Behind this window sits the infrared receiver of a robot vacuum cleaner, so the remote control must reach it from ahead, from the sides and from above. The window should hide the electronics and take knocks from furniture.

Datum: floor under the machine's centre, y forward, z up, mm. The window stands on the deck at z 82, at the front edge of the control panel. The panel leaves a notch for it, 1.2 high, whose rear edge is an arc of radius 108.4 about (0, 230). Above the notch the panel slopes back and up to z 90, which the window must not pass. The panel's outer edge is a circle of radius 145 about the centre, and the window should continue it. Pushed in, the bumper ahead has its inner edge on an arc of radius 153 about (0, -1), which is y 152 on the centreline. The receiver's board ends at y 140 and lies below z 82. We build 60,000 machines a year.

Polycarbonate suits a window that gets knocked, and a deep red tint hides the board yet lets infrared pass. It is injection moulded.

The base is the shape between the two arcs, about 104 x 23 mm and 1.2 thick. It has 0.2 mm of play in the notch, and its rear edge reaches under the panel, where it is bonded.

On the base stands a long dome, 90 x 19 mm and 6 high. It is an arc turned about a line across the machine, so it faces up and, with a front as steep as 65 degrees, forward. Toward the sides it slopes by 15 degrees at most; light from a remote control held there comes down at a slant and enters through the top. Its crown reaches z 89.2, just below the panel's top. The wall is 1.5 mm throughout, and the dome is open below, so the core draws straight down and the light crosses only one thin skin.

CAD program (build123d, mm):

```python
"""Red window."""

import math
from build123d import *

RIB_DRAFT = 0.6  # degrees, ribs and bosses
SHUT_OFF = 3  # degrees, edges where the halves of a mould meet
DECK = 82
RING_OUT = 145
SCOOP_Y, SCOOP_R, SCOOP_RUN = 230, 114, 7
DOME_Y, DOME_L, DOME_W, DOME_H, DOME_WALL, DOME_BASE = 134.6, 90, 19, 6, 1.5, 1.2  # red window


def tan(angle):
    return math.tan(math.radians(angle))


def post(x, y, d, z0, z1, draft=RIB_DRAFT):
    """A round boss or cored hole, d across at z0."""
    return Solid.make_cone(d / 2, d / 2 - abs(z1 - z0) * tan(draft), abs(z1 - z0), Plane((x, y, z0), z_dir=(0, 0, z1 - z0)))


def bore(x, y, d, z0, z1):
    return Solid.make_cylinder(d / 2, abs(z1 - z0), Plane((x, y, min(z0, z1))))


def dome_base(grow):
    """The red window's base, or with grow the notch for it in the panel, which leans as a shut-off does."""
    disc = lambda y, r: post(0, y, 2 * r, DECK, DECK + DOME_BASE, SHUT_OFF) if grow else bore(0, y, 2 * r, DECK, DECK + DOME_BASE)
    with BuildPart() as base:
        add(disc(0, RING_OUT + 5 * grow))
        add(disc(SCOOP_Y, SCOOP_R - SCOOP_RUN + 1.2 + grow), mode=Mode.INTERSECT)
    return base.part


def spindle(inset):
    """The red window's dome: an arc turned about a line across the robot."""
    radius = (DOME_W**2 / 4 + DOME_H**2) / (2 * DOME_H)
    arc, crown = (DOME_L**2 / 4 + DOME_H**2) / (2 * DOME_H) - inset, DECK + DOME_BASE + DOME_H - inset
    reach = math.sqrt(arc**2 - (arc - radius + inset) ** 2)
    axis_z = crown - radius + inset
    with BuildPart() as dome:
        with BuildSketch(Plane.XZ.offset(-DOME_Y)):
            with BuildLine():
                ThreePointArc((-reach, axis_z), (0, 2 * axis_z - crown), (reach, axis_z))
                Line((-reach, axis_z), (reach, axis_z))
            make_face()
        revolve(axis=Axis((0, DOME_Y, axis_z), (1, 0, 0)))
    return dome.part


with BuildPart() as window:
    add(spindle(0))
    split(bisect_by=Plane.XY.offset(DECK + DOME_BASE))
    add(dome_base(0))
    add(spindle(DOME_WALL), mode=Mode.SUBTRACT)

result = window.part
```
